A seal turns with the front wheel of a track unit, and its lip needs something still to run on beside each bearing. Measured along the fixed axle from the wheel's middle:

- The axle is 24.985 mm thick and ends at 29 mm, where a fork arm is clamped against it.
- The bearing's shim ends at 19.25 mm, and 0.05 mm of play must be left there before the fork's bolt is tightened.
- The seal is 35 x 52 x 7, with its lip at about 22 mm. Before it is stretched, the lip is 33 mm across. It is already in the wheel when this piece goes on from outside.
- Grit gets to the lip.
- No grease may creep out along the axle.
- 800 a year.

Grit under a lip wears a groove in soft steel, so the running face must be hard and smooth. I turn the ring from C45 bar, harden it and grind it to 35 mm.

Its bore is 24.955 mm, 0.03 mm smaller than the axle. Pressed on, it neither turns nor lets grease pass, and needs no O-ring.

It is 9.7 mm long. Pressed flush with the axle's end, it stops 0.05 mm short of the shim, so the fork's clamp goes through the axle and not into the bearing.

The inner edge enters the seal first, and must open the lip without cutting it. A taper of 0.8 mm a side would leave a corner 33.4 mm across, which catches the 33 mm lip. So it tapers by 1.2 mm a side over a length of 2.1 mm, with its corner rounded to 0.5 mm. It starts below 32.6 mm, inside the lip, and ends at 21.4 mm, so the lip still runs on the full diameter.

The model, in build123d:

```python
"""Idler collar. Z points outward along the axle; z = 0 is the collar's inner end, 19.3 mm from the wheel's middle."""

from build123d import *

BEARING_BORE = 25
BEARING_T = 16.25
AXLE_SEAT_D = BEARING_BORE - 0.015  # g6: the cones stand still and slide on by hand
SHOULDER_W = 5
SEAL_D = 35
COLLAR_LEAD_IN, COLLAR_R = 1.2, 0.5  # the taper starts inside the seal's free lip, which is 33 across
FORK_GAP = 58  # the arms are welded 0.5 wider on a jig, and are drawn as the bolt clamps them on the axle's ends
IDLER_SEAT = SHOULDER_W / 2 + BEARING_T  # back of each cone
SHIM_T = 0.5
IDLER_PLAY = 0.1  # the shims leave this end play, or up to 0.05 less; the bolt then shortens the axle by 0.05
COLLAR_Y = IDLER_SEAT + SHIM_T + IDLER_PLAY / 2
COLLAR_L, COLLAR_BORE, COLLAR_LEAD = FORK_GAP / 2 - COLLAR_Y, AXLE_SEAT_D - 0.03, 2.1  # pressed on flush; the taper ends short of the lip's track


def half_section(*points):
    """The half section (radius, z) of a round piece, to revolve about Z."""
    with BuildSketch(Plane.XZ) as section:
        with BuildLine():
            Polyline(*points, close=True)
        make_face()
    return section.sketch


with BuildPart() as collar:
    revolve(half_section((COLLAR_BORE / 2, 0), (SEAL_D / 2 - COLLAR_LEAD_IN, 0), (SEAL_D / 2, COLLAR_LEAD), (SEAL_D / 2, COLLAR_L), (COLLAR_BORE / 2, COLLAR_L)), Axis.Z)
    fillet(collar.edges().filter_by(GeomType.CIRCLE).group_by(Axis.Z)[0].sort_by(SortBy.RADIUS)[-1], COLLAR_R)  # the corner that meets the lip

result = collar.part
```
